Seven leads from a moving robot arm plug into a box under its deck. This part takes the pull before it reaches the plugs.

- It hangs under the deck, in front of the plugs, and a strap closes it from below.
- The axes of the sleeves' plugs are 31.75 mm below the deck, and the sleeves must run straight into them.
- Along the row, from its middle: six braided sleeves of 10 mm at ±16, ±34 and ±52 mm, and one 2.5 mm lead at 0.
- Deck threads: M3 at ±25 and ±61 mm, on one line. The screws pass through strap and part.
- Sleeves are soft and must be gripped without a sharp edge.
- It must come off with a hex key when an arm is unplugged.
- Two a year, with no tooling.

The part is a spacer and half a clamp in one: a bar 31.75 mm high, so that its lower face lies exactly on the axes of the sleeves' plugs. Half of each lead lies in that face and half in the strap, and four screws close both.

The grooves are 9.5 mm for the 10 mm sleeves and 2.2 mm for the 2.5 mm lead, so closing the strap squeezes them. Their ends are flared by 1 mm to spare the braid. A length of 12 mm gives each sleeve some grip.

Sleeves 18 mm apart leave 8.5 mm between grooves. The inner screws use these lands, with 2.5 mm of plastic at each side, and the outer ones stand just beyond the last groove, for a length of 132 mm.

For two pieces, printing in PETG needs no tool. Printed with the grooves upright, they come out round without supports.

The part in FreeCAD (millimetres):

```python
"""Cable comb. The leads run along x, half in the lower face on z = 0; the top bears on the deck."""

import FreeCAD as App
import Part
from FreeCAD import Vector

M3_CLEAR = 3.4
TRAY_H = 45
BOARD_T = 1.6
STANDOFF_H = 8
MOTOR_SOCKET = (5, 2)
SERVO_SOCKET = (3, 1)
CONTACT_PITCH = 2.5
SOCKET_YS = (-52, -34, -16, 16, 34, 52)
SLEEVE_GRIP_D, SERVO_GRIP_D = 9.5, 2.2
COMB_T = 12
COMB_L = 132
COMB_FLARE = 1
COMB_SCREW_YS = (-61, -25, 25, 61)
COMB_SCREWS = [(0, y) for y in COMB_SCREW_YS]


def socket_size(contacts, rows):
    """Width and height of a Nano-Fit header."""
    return (contacts - 1) * CONTACT_PITCH + 3.4, rows * CONTACT_PITCH + 2.3


EDGE_SOCKETS = [*(("Motor", MOTOR_SOCKET, y) for y in SOCKET_YS), ("Servo", SERVO_SOCKET, 0)]
COMB_H = TRAY_H - STANDOFF_H - BOARD_T - socket_size(*MOTOR_SOCKET)[1] / 2  # from the deck down to the plugs' axes
height = COMB_H

# Outline across the leads, with a half-round notch for each one
x = -COMB_T / 2
start = Vector(x, -COMB_L / 2, 0)
edges = []
last = start
for kind, _, y in sorted(EDGE_SOCKETS, key=lambda socket: socket[2]):
    r = (SLEEVE_GRIP_D if kind == "Motor" else SERVO_GRIP_D) / 2
    a, top, b = Vector(x, y - r, 0), Vector(x, y, r), Vector(x, y + r, 0)
    edges.append(Part.LineSegment(last, a).toShape())
    edges.append(Part.Arc(a, top, b).toShape())
    last = b
corners = [last, Vector(x, COMB_L / 2, 0), Vector(x, COMB_L / 2, height), Vector(x, -COMB_L / 2, height), start]
edges += [Part.LineSegment(p, q).toShape() for p, q in zip(corners, corners[1:])]

half = Part.Face(Part.Wire(edges)).extrude(Vector(COMB_T, 0, 0))
half = half.makeChamfer(COMB_FLARE, [e for e in half.Edges if isinstance(e.Curve, Part.Circle)])
half = half.cut([Part.makeCylinder(M3_CLEAR / 2, height, Vector(sx, sy, 0)) for sx, sy in COMB_SCREWS])

result = half
Part.show(result)
```
